Base of a 65 kg wheeled serving robot; everything stands on it or hangs below it. 150 a year. Positions are x, y in mm from the figure's axis, y to the rear.

- Column foot, 112 wide: M8 bolts at ±42, -81 and 41. It brings 85 N m forward.
- Axle blocks, below: M6 at ±104 and ±172, y 74 and 136
- Motor brackets, below: M6 at 100, y 16 and 44; at -100, y 166 and 194
- Castor stems M10: ±110, -166
- Roller post M8: ±16, -210
- Skids M6: ±126, y 180 and 202
- Battery straps M5, from above: ±112, y 129 and 151
- Sensor hangers M5, below: ±44 and ±66, y -111; ±11, y 106
- Skirt M6, from below: ±166, ±175; ±238, -61
- Cable grommets, 24 mm holes: (-135, 30), (138, 88), (134, -55)

The skirt's inside is an oval 555 x 489. Floors are mopped.

Everything bolts to one level, so a flat plate does the job: laser-cut S235, tapped in a jig and powder-coated against mop water.

Thickness comes from the column. If only the strip as wide as its foot resisted the 85 N m, a 6.35 mm plate would see 85,000/(94 x 6.35²/6) = 135 MPa across two bolt holes, against a yield of 235. The same thickness gives M6 screws just over one diameter of thread, so axle blocks, motor brackets, straps and sensor hangers need no nuts.

Parts with their own threads or nuts get clearance holes instead: 9 mm for the column foot and roller post, 11 mm for the castors, 6.6 mm for skids and skirt.

The outline is 520 x 452 mm with 205 mm corners. It follows the oval skirt about 18 mm inside it and still reaches under all six skirt screws.

The model, in build123d:

```python
"""Chassis."""

import functools
import math
from build123d import *

SIDES = (1, -1)
CLEAR = {3: 3.4, 4: 4.5, 5: 5.5, 6: 6.6, 8: 9, 10: 11}  # ISO 273 clearance holes
BODY_WALL = 4
WAIST = (104, 82, 82, 5)
STRIP_GLUE = 0.2
SKIRT = [(0, 254, 220, 220, 2.8), (30, 273, 239, 239, 2.8), (52, 281, 247, 247, 2.8), (90, 283, 250, 250, 2.8), (170, 279, 246, 246, 2.8),
         (270, 270, 237, 237, 2.7), (390, 254, 221, 221, 2.6), (500, 237, 204, 204, 2.6), (600, 215, 184, 184, 2.6), (700, 188, 160, 160, 2.6),
         (800, 155, 131, 131, 2.8), (870, 130, 106, 106, 3.3), (915, 110, 87, 87, 4.4), (934, *WAIST), (995, *WAIST)]
CHASSIS, CHASSIS_T, CHASSIS_TOP = (520, 452, 205), 6.35, 128
UNDER = CHASSIS_TOP - CHASSIS_T
BRACKET_T = 3.04
LIGHT_T = 1.9
WHEEL_D = 106
WHEEL_W = 30
TRACK = 400
AXLE_Y = 105
AXLE_Z = WHEEL_D / 2
BEARING_W = 10
GUARD_L = 11
PULLEY_X = 63
PULLEY_L = 28
BELT_PITCH = 5
BELT_TEETH = 54
PULLEY_TEETH = 24
BELT_SPAN = (BELT_TEETH - PULLEY_TEETH) * BELT_PITCH / 2
WHEEL_X = (TRACK - WHEEL_W) / 2
INNER_BEARING_X, OUTER_BEARING_X = PULLEY_X + PULLEY_L + GUARD_L, WHEEL_X - GUARD_L - BEARING_W
BLOCK_T = 16
BLOCK_EAR_T = 12
BLOCK_BOLT = 31
BLOCK_H = UNDER - AXLE_Z
BLOCK_X = (INNER_BEARING_X + BEARING_W - BLOCK_T / 2, OUTER_BEARING_X + BLOCK_T / 2)
MOTOR_X = 58
MOUNT_BOLT = (42, 14)
CASTOR_X, CASTOR_Y = 110, -166  # as far out as they can swing inside the hem
CASTOR_H = 92
ROLLER_Y = -210
POST_BOLT_X = 16
SKID_X = 126
SKID_BOLT_Y = (180, 202)
HANGER_PITCH = 22
HANGER_BOLT = 19
GUIDE_Y = -92
GUIDE_HANGER_X = 55
READER_AT = (0, AXLE_Y + 20)
GROMMET_HOLE = 24
CHASSIS_LEADS = [(-135, AXLE_Y - BELT_SPAN), (138, 88), (134, -55)]
BATTERY_Y = 140
STRAP_BOLT = (112, 11)
LUG_ANGLES = (39, 106, 141)
LUG_H = 45
LUG_LEAN = 3.9
LUG_BOLT = 33
FOOT_BOLTS = (84, 122)
FOOT_Y = -20


def through(rows, count):
    """Rows at even steps, on curves that pass through the given ones and never overshoot them."""
    steps = [math.hypot(b[0] - a[0], max(abs(v - u) for u, v in zip(a[1:4], b[1:4]))) for a, b in zip(rows, rows[1:])]
    rates = [[(v - u) / h for u, v in zip(a, b)] for a, b, h in zip(rows, rows[1:], steps)]
    slopes = [rates[0], *([2 * p * q / (p + q) if p * q > 0 else 0 for p, q in zip(a, b)] for a, b in zip(rates, rates[1:])), rates[-1]]
    out = []
    for i in range(count):
        s, k = i * sum(steps) / (count - 1), 0
        while k < len(steps) - 1 and s > steps[k]:
            s, k = s - steps[k], k + 1
        t, h = s / steps[k], steps[k]
        out.append([(1 + 2 * t) * (1 - t) ** 2 * a + t * (1 - t) ** 2 * h * p + t * t * (3 - 2 * t) * b + t * t * (t - 1) * h * q
                    for a, b, p, q in zip(rows[k], rows[k + 1], slopes[k], slopes[k + 1])])
    return out


def oval(z, half, front, back, fullness, count=32):
    """Points round a section: round at the sides, for draft, and flatter at front and back."""
    points = []
    for k in range(count):
        c, s, r = -math.sin(k * math.tau / count), math.cos(k * math.tau / count), 1
        for _ in range(20):
            r /= (abs(r * c) ** fullness + (r * s) ** 2) ** (1 / fullness)
        points.append(Vector(half * r * c, (back if s > 0 else front) * r * s, z))
    return points


@functools.cache
def skirt_rows():
    return through(SKIRT, 64)


def skirt_row(z):
    a, b = next((a, b) for a, b in zip(skirt_rows(), skirt_rows()[1:]) if a[0] <= z <= b[0])
    return [u + (v - u) * (z - a[0]) / (b[0] - a[0]) for u, v in zip(a, b)]


def grid(across, along):
    return [(a * across / 2, b * along / 2) for a in SIDES for b in SIDES]


def lug_place(angle):
    """On the chassis, a bond line inside the skirt; x points outward."""
    ring = oval(*skirt_row(CHASSIS_TOP + LUG_H / 2), 360)
    outward = (ring[angle + 1] - ring[angle - 1]).cross(Vector(0, 0, 1)).normalized()
    foot = ring[angle] - outward * (BODY_WALL + STRIP_GLUE - LUG_H / 2 * math.tan(math.radians(LUG_LEAN)))
    return Location(Plane((foot.X, foot.Y, CHASSIS_TOP), outward, (0, 0, 1)))


def xy(place):
    return place.position.X, place.position.Y


FLIP = Rot(180, 0, 0)
HALF_TURNS = [Rot(0, 0, 0), Rot(0, 0, 180)]  # the robot's left (+x), then its right
DRIVES = [Pos(0, AXLE_Y, AXLE_Z) * turn for turn in HALF_TURNS]
MOTORS = [drive * Pos(MOTOR_X, -BELT_SPAN, 0) for drive in DRIVES]
BLOCK_BOLTS = [drive * Pos(x, side * BLOCK_BOLT, BLOCK_H - BLOCK_EAR_T) * FLIP for drive in DRIVES for x in BLOCK_X for side in SIDES]
MOUNT_BOLTS = [motor * Pos(MOUNT_BOLT[0], side * MOUNT_BOLT[1], BLOCK_H - BRACKET_T) * FLIP for motor in MOTORS for side in SIDES]
CASTORS = [Pos(side * CASTOR_X, CASTOR_Y, CASTOR_H) * Rot(0, 0, -90) for side in SIDES]
POST_PLACE = Pos(0, ROLLER_Y, UNDER)
POST_BOLTS = [POST_PLACE * Pos(side * POST_BOLT_X, 0, CHASSIS_T) for side in SIDES]
SKID_BOLTS = [Pos(side * SKID_X, y, CHASSIS_TOP) for side in SIDES for y in SKID_BOLT_Y]
FOOT_SCREWS = [(x, FOOT_Y + y) for x, y in grid(*FOOT_BOLTS)]
HANGERS = [Pos(*at, UNDER) for at in ((GUIDE_HANGER_X, GUIDE_Y), (-GUIDE_HANGER_X, GUIDE_Y), READER_AT)]
HANGER_BOLTS = [hanger * Pos(side * HANGER_PITCH / 2, -HANGER_BOLT, -LIGHT_T) * FLIP for hanger in HANGERS for side in SIDES]
LUGS = [lug_place(side * angle) for side in SIDES for angle in LUG_ANGLES]
STRAP_BOLTS = [(x, BATTERY_Y + y) for x, y in grid(2 * STRAP_BOLT[0], 2 * STRAP_BOLT[1])]
LUG_SCREWS = [lug * Pos(-LUG_BOLT, 0, -CHASSIS_T) * FLIP for lug in LUGS]


def chassis_taps():
    """(place, thread) of the chassis's tapped holes."""
    return [(xy(p), 6) for p in BLOCK_BOLTS + MOUNT_BOLTS] + [(xy(p), 5) for p in HANGER_BOLTS] + [(at, 5) for at in STRAP_BOLTS]


with BuildPart() as chassis:
    with BuildSketch():
        RectangleRounded(*CHASSIS)
        holes = chassis_taps() + [(at, CLEAR[8]) for at in FOOT_SCREWS] + [(at, GROMMET_HOLE) for at in CHASSIS_LEADS]
        holes += [(xy(p), CLEAR[d]) for d, places in ((10, CASTORS), (8, POST_BOLTS), (6, SKID_BOLTS + LUG_SCREWS)) for p in places]
        for at, d in holes:
            with Locations(at):
                Circle(d / 2, mode=Mode.SUBTRACT)
    extrude(amount=CHASSIS_T)

result = chassis.part
```
